Please design the base of a self-righting children's batting tee. It lies loose on grass or tarmac, in sun and rain, and looks like home plate, within 410 mm square. Distances are from the pole's axis at ground level, in the middle of the plate.

The pole plugs in by hand and must stay put when hit. Its foot is 33.5 mm across and 31 mm long, ends 4 mm above ground, and has a bead 0.6 mm high, of 3 mm profile radius, 12 mm above its end. It presses down with up to 150 N. The pole weighs about 180 g, centred some 375 mm up at full height.

A 4 mm steel triangle, 52 mm long and 97 mm wide over its rounded corners, is enclosed in the point, 2 mm above ground. Its back edge is 115 mm from the axis. It has a 6 mm locating hole at 151 mm and a slot, 9 by 6 mm, at 126 mm. Four more 6 mm holes, at 124 mm and 15 and 30 mm to each side of the middle, let the rubber run through.

Tilted 40 degrees toward its long edge, the tee must return. We need 60,000 a year.

The base must be heavy, bend without breaking and grip a plug, so it is EPDM rubber, compression moulded round the steel.

The plate is 371 mm wide and 6 mm thick, with edges bevelled at 33 degrees to a 1 mm lip. From 100 mm behind the axis the top rises toward the point, to almost 14 mm. That leaves 2 mm of rubber over the steel's back edge and keeps the fold 15 mm away from it.

The socket is 32.8 mm across, 0.7 mm under the foot, and 31 mm deep, with a groove for the bead. Its wall is 7.6 mm at the top and thickens downward, so that it draws from the mould. Four round-backed gussets spread the pole's moment into the plate in every direction. An 8 mm drain goes through the floor.

Two pins and two rests hold the steel 2 mm off the mould, and leave four marks underneath.

The model, in CadQuery:

```python
"""Base."""

import cadquery as cq
from math import cos, radians, sin, tan

PLATE, PLATE_T, LIP, BEVEL_ANGLE, PLATE_R = 371, 6, 1, 33, 2
WEDGE_FROM, WEDGE_TO, WEDGE_H = 100, 159, 14  # the top rises into the weighted point
SOCKET_D, SOCKET_DRAFT, SOCKET_H, SOCKET_R = 48, 5.5, 35, 1.2
GUSSETS, GUSSET_R, GUSSET_TIP, GUSSET_SLOPE, GUSSET_DRAFT = 4, 2.2, 43, 40, 8
FLOOR, SOCKET_GRIP, DRAIN_D = 4, 0.7, 8  # the socket's floor, its grip on the foot and its drain
BEAD_Z, BEAD_H, BEAD_R = 12, 0.6, 3  # a bead round the foot clicks into a groove of the socket
BALLAST_X, BALLAST_Z = 151, 2  # its round locating hole, which is its origin and the base's
BALLAST_L, BALLAST_BACK, BALLAST_T, BALLAST_R = 54, 36, 4, 4
KEY_D, KEYS = 6, [(-27, y) for y in (-30, -15, 15, 30)]  # rubber runs through these holes and ties the two skins together
PIN_HOLE_D, SLOT_X, SLOT_L = 6, -25, 9  # the hole and a slot locate it on two tapered pins of the mould
PIN_D, PIN_L, PIN_TAPER, REST_D, RESTS = 5.7, 3, 10, 8, [(-18, -25), (-18, 25)]  # it lies on their shoulders and on two rests
FOOT_D = 33.5


def make_ballast():
    return (
        cq.Workplane("XY")
        .polyline([(-BALLAST_BACK, -BALLAST_L), (BALLAST_L - BALLAST_BACK, 0), (-BALLAST_BACK, BALLAST_L)])
        .close()
        .extrude(BALLAST_T)
        .edges("|Z")
        .fillet(BALLAST_R)
        .faces(">Z")
        .workplane(origin=(0, 0, BALLAST_T))
        .hole(PIN_HOLE_D)
        .pushPoints(KEYS)
        .hole(KEY_D)
        .pushPoints([(SLOT_X, 0)])
        .slot2D(SLOT_L, PIN_HOLE_D)
        .cutThruAll()
    )


def gusset():
    """A round-backed rib that climbs from the plate to the socket."""
    slope, size = radians(GUSSET_SLOPE), GUSSET_TIP / 2
    root = GUSSET_R + size * tan(radians(GUSSET_DRAFT))
    section = (
        cq.Sketch()
        .polygon([(-GUSSET_R, 0), (GUSSET_R, 0), (root, size), (-root, size), (-GUSSET_R, 0)])
        .vertices("<Y")
        .fillet(GUSSET_R)
    )
    plane = cq.Plane(origin=(GUSSET_TIP, 0, PLATE_T), xDir=(0, 1, 0), normal=(-cos(slope), 0, sin(slope)))
    room = cq.Workplane("XY", origin=(size, 0, FLOOR)).box(
        GUSSET_TIP, GUSSET_TIP, SOCKET_H, centered=(False, True, False)
    )
    return cq.Workplane(plane).placeSketch(section).extrude(2 * size, both=True).intersect(room)


def base_body():
    """The base before the ballast's room is taken out. Its origin is the ballast's round pin, toward which the rubber shrinks."""
    half, high = PLATE / 2, SOCKET_H - PLATE_T
    point_h = PLATE_T + (WEDGE_H - PLATE_T) * (half - WEDGE_FROM) / (WEDGE_TO - WEDGE_FROM)
    outline = [(-half, -half), (0, -half), (half, 0), (0, half), (-half, half)]
    bevels = (
        cq.Workplane("XY", origin=(0, 0, LIP))
        .polyline(outline)
        .close()
        .extrude(point_h, taper=90 - BEVEL_ANGLE)
    )
    above = (  # flat top and wedge
        cq.Workplane("XZ")
        .polyline([(-half, PLATE_T), (WEDGE_FROM, PLATE_T), (half, point_h), (half, SOCKET_H), (-half, SOCKET_H)])
        .close()
        .extrude(half, both=True)
    )
    base = cq.Workplane("XY").polyline(outline).close().extrude(LIP).union(bevels).cut(above)
    # all edges but those of the underside and the lip
    base = (
        base.edges()
        .filter(lambda e: e.Center().z > 0.01 and abs(e.Center().z - LIP) > 0.01)
        .fillet(PLATE_R)
    )

    socket = cq.Solid.makeCone(
        SOCKET_D / 2 + high * tan(radians(SOCKET_DRAFT)), SOCKET_D / 2, high, cq.Vector(0, 0, PLATE_T)
    )
    base = (
        base.union(socket)
        .edges("%CIRCLE")
        .filter(lambda e: e.radius() > SOCKET_D / 3)
        .fillet(SOCKET_R)
    )

    rib = gusset()
    for i in range(GUSSETS):
        base = base.union(rib.rotate((0, 0, 0), (0, 0, 1), i * 360 / GUSSETS))

    base = (
        base.faces(">Z")
        .workplane(origin=(0, 0, SOCKET_H))
        .cboreHole(DRAIN_D, FOOT_D - SOCKET_GRIP, SOCKET_H - FLOOR)
    )
    base = base.edges(">Z").edges(cq.selectors.RadiusNthSelector(0)).fillet(SOCKET_R)  # lead-in

    groove = cq.Solid.makeTorus(  # groove for the foot's bead
        (FOOT_D - SOCKET_GRIP) / 2 + BEAD_H - BEAD_R, BEAD_R, cq.Vector(0, 0, FLOOR + BEAD_Z)
    )
    return base.cut(groove).translate((-BALLAST_X, 0, 0))


def pin_marks(spread=1):
    """What the mould's pins and rests take up. In the mould they stand wider apart by spread, and keep their size."""
    pins = [(0, 0), (SLOT_X * spread, 0)]
    rests = [(x * spread, y * spread) for x, y in RESTS]
    tips = (
        cq.Workplane("XY", origin=(0, 0, BALLAST_Z))
        .pushPoints(pins)
        .circle(PIN_D / 2)
        .extrude(PIN_L, taper=PIN_TAPER)
    )
    return cq.Workplane("XY").pushPoints(pins + rests).circle(REST_D / 2).extrude(BALLAST_Z).union(tips)


result = base_body().cut(make_ballast().translate((0, 0, BALLAST_Z))).cut(pin_marks())
```
